We need the carrier that holds a drone's avionics and its nose ahead of the frame. Measure forward from the frame's front face, sideways from the middle, and up from the arm plane.

- Frame face: 4.9 mm holes at ±128, heights ±65. A web 204 wide and 3 thick lies on this face between them.
- Nose: flat rear face 443 forward, M5 inserts at ±128, heights −28 and −58.
- Two converters, 96 × 116, at ±53, 77 forward, each tapped M4 underneath at ±40 lengthwise.
- Two circuit boards, 96 × 90, at ±52, 205 forward, on posts at ±42 and ±39 from their middles.
- Four M4 rubber dampers at ±84, 292 and 408 forward.
- A radio receiver, 80 × 60 × 24, on the starboard side, with two M4 holes 44 apart.

Equipment weighs about 2 kg and the nose another 2 kg; allow three times their weight. We build 30 a year.

The tray is a cantilever with its heaviest load at the far end, so it should be deep at the frame and can be shallow at the nose. I fold a channel from 3 mm 5052 sheet. At 30 a year a laser and a brake need no tooling.

The walls stand 220 apart outside. That leaves 214 inside, enough for two 96 mm units side by side and for the 204 mm web at the root. They are 152 high at the frame and fall to 64 at the nose.

Tabs turn outward at both ends, to ±140, and meet the holes at ±128. The tray itself weighs about 1.5 kg, centred 0.2 m out. At three times the weight the root sees 3 × 9.81 × (2 × 0.2 + 2 × 0.55 + 1.5 × 0.2) = 53 N m. Over 130 mm of rivet spacing that is about 200 N on each rivet.

Converters and dampers are screwed through the floor, the boards stand on pressed-in posts, and the receiver hangs on the outside of the starboard wall. The floor also has two slots, 110 × 50.

The model, in build123d:

```python
"""Nose tray. Forward is -y, starboard is -x, and z is measured from the arm plane.

The frame's front face lies at y = -645; it is formed by the flanges of the frame's upper and lower decks.
"""

import math
from build123d import *

BOTH = (1, -1)
DOWN = (Align.CENTER, Align.CENTER, Align.MAX)
CLEAR = {3: 3.4, 4: 4.5, 5: 5.5, 6: 6.6, 8: 9, 10: 11}
RIVET_HOLE = 4.9
HALF_WIDTH, SHOULDER_Z, SHOULDER_SLOPE = 320, 198, 0.91


def shoulder(z):
    return HALF_WIDTH - SHOULDER_SLOPE * (z - SHOULDER_Z), z


STATIONS = [(-1362, -68, 92, -70, 103, -77, -91, 90, -97),
            (-1338, -56, 97, -60, 111, -70, -90, 93, -99),
            (-1088, 77, 134, 68, 200, 26, -83, 120, -120),
            (-850, 151, 167, 138, 250, 103, -84, 158, -146),
            (-600, 212, 201, 197, 290, 158, -84, 190, -164),
            (-360, 253, 233, 240, 315, 189, -84, 205, -170),
            (-130, 268, *shoulder(260), *shoulder(SHOULDER_Z), -84, 205, -170),
            (-40, 289, *shoulder(288), *shoulder(SHOULDER_Z), -84, 205, -170),
            (50, 357, *shoulder(351), *shoulder(SHOULDER_Z), -84, 205, -170),
            (450, 339, *shoulder(332), *shoulder(SHOULDER_Z), -84, 205, -170),
            (700, 327, *shoulder(320), *shoulder(242), -84, 180, -154),
            (1094, 276, 132, 271, 154, 246, -63, 105, -93)]
NOSE_Y = STATIONS[2][0]
ROOT_Y = {1: 410, -1: -440}  # where the rear (1) and front (-1) arm axes cross the middle plane
SHEET = 3
BEND_R = 3
DECK_OUT = 205
DECK_TOP = 76
DECK_RIVET_Z = 65
TRAY_X = 110
TRAY_TAB = 140
TRAY_RIVET_X = 128
NOSE_TRAY_TOP = -12
NOSE_SCREW_Z = (-58, -28)
TRAY_FLOOR = -DECK_TOP + SHEET
CONVERTER_X, CONVERTER_Y, CONVERTER_SCREWS = 53, -722, (-40, 40)
BOARD_X = 52
BOARD_Y = -850
BOARD_HOLES = (42, 39)
RECEIVER_Z = -15
RECEIVER_SCREW = 22
PLATE_Y = -995
PLATE_DAMPERS = (84, 58)


def sin(degrees):
    return math.sin(math.radians(degrees))


def cos(degrees):
    return math.cos(math.radians(degrees))


def facing(at, way, across=None):
    """A place whose z axis points along way."""
    return Plane(at, x_dir=across, z_dir=way).location


def drill(places, d, depth, above=1):
    """Holes against the z axis of each place."""
    with Locations(*[place * Pos(0, 0, above) for place in places]):
        Cylinder(d / 2, depth + above, align=DOWN, mode=Mode.SUBTRACT)


def prism(plane, outline, half, mode=Mode.ADD, r=0):
    with BuildSketch(plane) as shape:
        Polygon(*outline, align=None)
        if r:
            fillet(shape.vertices(), r)
    extrude(shape.sketch, half, both=True, mode=mode)


def slots(plane, centres, size, half, r=None):
    with BuildSketch(plane) as shape:
        with Locations(*centres):
            RectangleRounded(*size, r) if r else SlotOverall(*size)
    extrude(shape.sketch, half, both=True, mode=Mode.SUBTRACT)


def track(path, offset=0):
    """The line at an offset to the left of a path: start, heading, then lengths and (radius, degrees to the left)."""
    at, way, edges = Vector(path[0]), Vector(cos(path[1]), sin(path[1])), []
    for step in path[2]:
        left = Vector(-way.Y, way.X)
        if isinstance(step, tuple):
            centre = at + left * math.copysign(*step)
            edges.append(Edge.make_three_point_arc(*(centre + (at + left * offset - centre).rotate(Axis.Z, step[1] * f) for f in (0, 0.5, 1))))
            at, way = centre + (at - centre).rotate(Axis.Z, step[1]), way.rotate(Axis.Z, step[1])
        else:
            edges.append(Edge.make_line(at + left * offset, at + left * offset + way * step))
            at += way * step
    return edges


def strip(path, t):
    """The section of sheet or webbing whose middle follows a path."""
    a, b = track(path, t / 2), track(path, -t / 2)
    return Face(Wire([*a, *b, Edge.make_line(a[0] @ 0, b[0] @ 0), Edge.make_line(a[-1] @ 1, b[-1] @ 1)]))


def corners(points, r=BEND_R + SHEET / 2):
    """A path through corner points, bent to a radius at each."""
    legs = [Vector(b) - Vector(a) for a, b in zip(points, points[1:])]
    ways = [math.degrees(math.atan2(v.Y, v.X)) for v in legs]
    turns = [0, *((b - a + 180) % 360 - 180 for a, b in zip(ways, ways[1:])), 0]
    back = [r * math.tan(math.radians(abs(a) / 2)) for a in turns]
    steps = [step for k, leg in enumerate(legs) for step in (leg.length - back[k] - back[k + 1], (r, turns[k + 1]))]
    return points[0], ways[0], steps[:-1]


def fold(plane, path, low, high, t=SHEET):
    """A folded strip, from low to high along the plane's normal."""
    extrude(plane.offset(low) * strip(path, t), high - low, dir=plane.z_dir)


ALONG_Y = Plane((0, 0, 0), x_dir=(1, 0, 0), z_dir=(0, -1, 0))  # x and z, with -y as its normal


def fold_along_y(path, y0, y1, t=SHEET):
    fold(ALONG_Y, path, -max(y0, y1), -min(y0, y1), t)


NOSE_SCREWS = {side: [facing((side * TRAY_RIVET_X, NOSE_Y, z), (0, 1, 0)) for z in NOSE_SCREW_Z] for side in BOTH}


def deck_place(end, level):
    """The upper (1) or lower (-1) deck at one end."""
    return Pos(0, ROOT_Y[end], 0) * Rot(0, 0, 90 - 90 * end) * Rot(0, 90 - 90 * level, 0)


DECK_OUTER_RIVETS = [facing((side * TRAY_RIVET_X, DECK_OUT + SHEET, DECK_RIVET_Z), (0, 1, 0)) for side in BOTH]


def tray(root, tip, top, slope_end):
    """A channel that stands out from the decks, with tabs at both ends; its walls fall to the height top at slope_end."""
    x, way, z, inset = TRAY_X - SHEET / 2, math.copysign(1, tip - root), -DECK_TOP + SHEET / 2, SHEET + BEND_R + 2
    a, b, low = root + way * SHEET / 2, tip - way * SHEET / 2, -DECK_TOP + 5
    fold_along_y(corners([(-x, -50), (-x, z), (x, z), (x, -50)]), root + way * 16, tip - way * 16)
    for side in BOTH:
        fold(Plane.XY, corners([(side * TRAY_TAB, a), (side * x, a), (side * x, a + way * 12)]), low, DECK_TOP)
        fold(Plane.XY, corners([(side * TRAY_TAB, b), (side * x, b), (side * x, b - way * 12)]), low + 3, top)
        prism(Plane.YZ.offset(side * x), [(root + way * inset, low + 3), (tip - way * inset, low + 3), (tip - way * inset, top), (slope_end, top),
                                          (root + way * 14, DECK_TOP), (root + way * inset, DECK_TOP)], SHEET / 2)
    drill(tray_rivets(int(way)), RIVET_HOLE, SHEET + 1)


def tray_rivets(end):
    return [deck_place(end, level) * rivet for level in BOTH for rivet in DECK_OUTER_RIVETS]


def on_tray(x, y):
    return Pos(x, y, TRAY_FLOOR)


def under_tray(x, y):
    return Pos(x, y, -DECK_TOP) * Rot(180, 0, 0)


CONVERTER_SCREW_PLACES = [under_tray(side * CONVERTER_X, CONVERTER_Y + y) for side in BOTH for y in CONVERTER_SCREWS]
RECEIVER_PLACE = facing((-TRAY_X, BOARD_Y, RECEIVER_Z), (-1, 0, 0), (0, -1, 0))
RECEIVER_HOLES = [Pos(side * RECEIVER_SCREW, 0, 0) * Rot(180, 0, 0) for side in BOTH]
RECEIVER_SCREWS = [RECEIVER_PLACE * hole * Pos(0, 0, SHEET) for hole in RECEIVER_HOLES]
BOARD_POSTS = [on_tray(side * BOARD_X + x * BOARD_HOLES[0], BOARD_Y + y * BOARD_HOLES[1]) for side in BOTH for x in BOTH for y in BOTH]
DAMPERS = [on_tray(x * PLATE_DAMPERS[0], PLATE_Y + y * PLATE_DAMPERS[1]) for x in BOTH for y in BOTH]

with BuildPart() as nose_tray:
    tray(ROOT_Y[-1] - DECK_OUT, NOSE_Y, NOSE_TRAY_TOP, NOSE_Y + 14)
    slots(Plane.XY.offset(TRAY_FLOOR), [(0, BOARD_Y), (0, PLATE_Y)], (110, 50), 5)
    drill(CONVERTER_SCREW_PLACES + RECEIVER_SCREWS + DAMPERS, CLEAR[4], SHEET)
    drill(BOARD_POSTS, 4.2, SHEET)
    drill(NOSE_SCREWS[1] + NOSE_SCREWS[-1], CLEAR[5], 1, SHEET + 1)

result = nose_tray.part
```
